This cover holds down and tidies the battery socket on a quadcopter's roof, where the pilot pulls the plug out after every flight with up to about 60 N; take x sideways, y aft from the craft's centre and z up from the roof. The socket's body, 15.6 x 8.2 mm at (0, 57), rises to z 4.7, and its ears, 26.8 x 8.2 x 2 mm, lie on the roof with M3 screws through them at (±11, 57) into posts below. Flush roof screws with 6.8 mm heads at (±11, 44) must stay free, the battery's pad ends at y 40, antennas stand behind y 66, and the yearly need is 3,000.

The plug's pull goes from the ears into the cover and on to two screw heads, 30 N each. Under an M3 button head that is 30 / 17.5 = 1.7 MPa, so ABS is ample, and injection moulding forms the recess and the slopes in one shot.

The underside has a recess 27.2 x 8.6 mm and 2 mm deep. It matches the ears' thickness, so the screws clamp ears and cover together. Above the ears 1.8 mm of plastic remains. A 16 x 8.6 mm opening lets the socket through, and its mouth stands 0.9 mm above the cover so that the plug seats fully.

The front is a ramp that keeps the battery from catching on an edge. Up to y = 48 it is only 12 to 15 mm wide, so it passes between the two flush screws and leaves them free. The ramp is solid, up to 3.8 mm thick, and may sink slightly. The sides taper by 5 degrees for release.

The model, in OpenSCAD:

```openscad
// Socket cover. Here z counts from the ground under the craft, so the roof is at ROOF_Z = 38.5 mm.

$fn = 96;
eps = 0.01;

PLATE_T = 2.5;
ARM_T = 6;
POST_L = 21.5;
ARM_Z = 6;
MIDDLE_Z = ARM_Z + ARM_T;
DECK_Z = MIDDLE_Z + PLATE_T;
TOP_Z = DECK_Z + POST_L;
ROOF_Z = TOP_Z + PLATE_T;
M3_CLEAR = 3.2;
POST_X = 11;
TAIL_POST = 57;
SOCKET_W = 15.6;
SOCKET_L = 8.2;
SOCKET_EAR_T = 2;
COVER_TOP = 42.3;

BODY_H = 4;
TAPER = 5;
inset = BODY_H * tan(TAPER);

function both_sides(half) =
    concat(half, [for (i = [len(half) - 1 : -1 : 0]) [-half[i][0], half[i][1]]]);

// The plan is a convex outline with a notch on each side of its nose.
plan = both_sides([[8.76, 42.7], [15, 50.5], [15, 60.5], [13.4, 63.3]]);
notch = [[7.6, 48], [4.4, 37.4], [20, 37.4], [20, 48]];
profile = [[42, ROOF_Z], [42, 39.5], [51, COVER_TOP], [64, COVER_TOP], [64, ROOF_Z]];

module rounded_rectangle(w, l, r) {
    offset(r = r) square([w - 2 * r, l - 2 * r], center = true);
}

// Narrows upwards from the plan.
module tapered_plan() {
    hull() {
        translate([0, 0, -eps]) linear_extrude(eps) polygon(plan);
        translate([0, 0, BODY_H - eps]) linear_extrude(eps) offset(delta = -inset) polygon(plan);
    }
}

// Widens upwards, with a conical inner corner.
module tapered_notch() {
    translate([0, 0, -1]) linear_extrude(1 + eps) polygon(notch);
    hull() {
        linear_extrude(eps) polygon(notch);
        translate([0, 0, BODY_H]) linear_extrude(eps) offset(r = inset) polygon(notch);
    }
}

module body() {
    translate([0, 0, ROOF_Z])
        difference() {
            tapered_plan();
            tapered_notch();
            mirror([1, 0, 0]) tapered_notch();
        }
}

difference() {
    intersection() {
        body();
        rotate([90, 0, 90])
            linear_extrude(32, center = true) polygon(profile);
        // bevelled shoulders
        translate([0, TAIL_POST, 0])
            rotate([90, 0, 0])
                linear_extrude(40, center = true)
                    polygon(both_sides([[16.5, ROOF_Z], [13.9, COVER_TOP]]));
    }
    translate([0, TAIL_POST, ROOF_Z - 1]) {
        // over the socket's ears
        linear_extrude(SOCKET_EAR_T + 1)
            rounded_rectangle(27.2, SOCKET_L + 0.4, 1);
        linear_extrude(6)
            rounded_rectangle(SOCKET_W + 0.4, SOCKET_L + 0.4, 1);
        for (s = [1, -1])
            translate([s * POST_X, 0, 0])
                cylinder(h = 6, d = M3_CLEAR);
    }
}
```
